Design one axle that serves at both the front and the rear of a small toy truck, 600,000 a year. Measured from the truck's middle, it runs in plastic bearings with 2.2 mm holes between 10.6 and 13.2 on each side. Two plastic wheels with 1.97 mm bores are pushed on, and the bottoms of their bores must end 22.3 from the middle. At the rear only, a plastic gear with a 2.37 mm bore, 2.6 wide, sits from 4.8 to 2.2 left of the middle; it comes on from the left end, over the place where the wheel will grip. The two halves of a motor case follow, one from each end; their walls, from 5.1 to 6.1 on each side, have 2.2 mm holes for the axle. The gear passes up to 90 N mm, and a child may pull a wheel with 90 N. The toy is used indoors.

A plain 2 mm wire would suit the wheels and bearings, but a gear that grips the same diameter would scrape over the wheel's seat on its way in. So the gear gets a thicker seat of its own.

- The wire is cold-heading steel, 44.6 long, and the wheels bottom on its ends. That sets the track without a gauge.
- The seat is upset to 2.4 over 2.6 of length, from 4.8 to 2.2 left of the middle. A collar of 3.0 by 0.6 beside it stops the gear in its place.
- Heading moves the metal instead of cutting it, which suits 600,000 a year. The seats are knurled afterwards, and drawn plain. The wheel's knurl stands at about 2.18, so the 2.37 gear passes it freely. The case's 2.2 holes only just do, so the knurl must not stand higher than that.
- At 90 N mm the 2 mm shank sees 16 × 90 / (π × 2³) = 57 MPa in torsion.

The front axle has the same seat and leaves it empty, which saves a second set of tools.

The part in CadQuery (millimetres):

```python
"""Axle, drawn along z: z = 0 is the truck's middle, and -z is its left."""

import cadquery as cq

AXLE_D = 2
AXLE_L = 44.6
GEAR_SEAT_D, GEAR_STOP_D, GEAR_STOP_W = 2.4, 3, 0.6  # upset on the axle, so that the gear passes the hub's knurl freely
TRAIN_Y = 4.8  # from the truck's middle to the gear's left face
AXLE_GEAR_W = 2.6

axle = (
    cq.Workplane("XY", origin=(0, 0, -AXLE_L / 2))
    .circle(AXLE_D / 2)
    .extrude(AXLE_L)
    .faces("<Z or >Z")
    .edges()
    .chamfer(0.2)
)
gear_seat = cq.Workplane("XY", origin=(0, 0, -TRAIN_Y)).circle(GEAR_SEAT_D / 2).extrude(AXLE_GEAR_W)
gear_stop = cq.Workplane("XY", origin=(0, 0, AXLE_GEAR_W - TRAIN_Y)).circle(GEAR_STOP_D / 2).extrude(GEAR_STOP_W)

result = axle.union(gear_seat).union(gear_stop)
```
